A shoe stretcher needs 30,000 of these a year: the screw that a hand turns to drive a wedge forward with 350 N, or about 2,100 N when forced with 3 N·m, and that also carries 3.4 N·m of bending in its thread, often in damp shoes. Measured back from the face that pushes, an M8 × 1.25 nut works between 35 and 67 mm, a second one between 68 and 153 mm, and a plastic handle begins at 193 mm and has room for 40 mm of the part. Ahead of that face come a 1 mm thrust washer of 5.3 mm bore, the wedge, 24 mm long with a 5.2 mm bore, in which the part must turn freely, and a 0.8 mm washer of 4.3 mm bore that draws the wedge back; both nuts go on from this end.

Damp and a sliding thread call for stainless steel, so I take 304 wire and roll the thread. Rolling starts from the pitch diameter, so the plain shank behind the thread stays at 7.2 mm. The thread is 179.5 mm long, which leaves 26 mm behind the second nut's rearmost place. In the M8 core, 3.4 N·m on 26.5 mm³ gives 128 MPa.

The tip is turned to a 5 mm journal, below the thread's root, so that the nuts pass over it. It leaves a shoulder that pushes the thrust washer. The journal is 25.3 mm long: washer, wedge and 0.3 mm of play. A 4 mm tenon carries the last washer and is riveted to a 6 mm head, so the washer clamps on the journal's end and the wedge stays free.

At the other end 37 mm enters the handle, and the last 20 mm is knurled to carry the torque.

The model, in FreeCAD:

```python
"""Rod."""

import FreeCAD as App
import Part
from FreeCAD import Vector

THREAD = 8
SHANK_D = 7.2
THREAD_L, ROD_L = 179.5, 230.5  # from the shoulder that pushes the wedge
TIP_D, TIP_PLAY = 5, 0.3  # the turned journal, and the wedge's end play on it
TENON_D, RIVET_D, RIVET_H, RIVET_EDGE, RIVET_TAIL = 4, 6, 1.4, 0.7, 3  # riveted over a washer, against the journal's end
WEDGE_L = 24
THRUST_WASHER, TIP_WASHER = (10, 5.3, 1), (9, 4.3, 0.8)  # ISO 7089 M5 and M4
JOURNAL_L = THRUST_WASHER[2] + WEDGE_L + TIP_PLAY
TIP_L = JOURNAL_L + TIP_WASHER[2]


def rod_blank(tail=RIVET_TAIL):
    """The rod before it is riveted. The origin is the shoulder that pushes the wedge."""
    thread = Part.makeCylinder(THREAD / 2, THREAD_L)
    rims = [e for e in thread.Edges if isinstance(e.Curve, Part.Circle)]
    thread = thread.makeChamfer((THREAD - SHANK_D) / 2, rims)
    shank = Part.makeCylinder(SHANK_D / 2, ROD_L - THREAD_L, Vector(0, 0, THREAD_L))
    journal = Part.makeCylinder(TIP_D / 2, JOURNAL_L, Vector(0, 0, -JOURNAL_L))
    tenon_end = TIP_L + tail
    tenon = Part.makeCylinder(TENON_D / 2, tenon_end - JOURNAL_L, Vector(0, 0, -tenon_end))
    return thread.fuse(shank).fuse(journal).fuse(tenon).removeSplitter()


rivet_end = -(TIP_L + RIVET_H)
rivet = Part.makeCylinder(RIVET_D / 2, RIVET_H, Vector(0, 0, rivet_end))

rod = rod_blank(tail=0).fuse(rivet).removeSplitter()
result = rod.makeFillet(RIVET_EDGE, [e for e in rod.Edges if e.BoundBox.ZMax < rivet_end + 0.01])
Part.show(result)
```
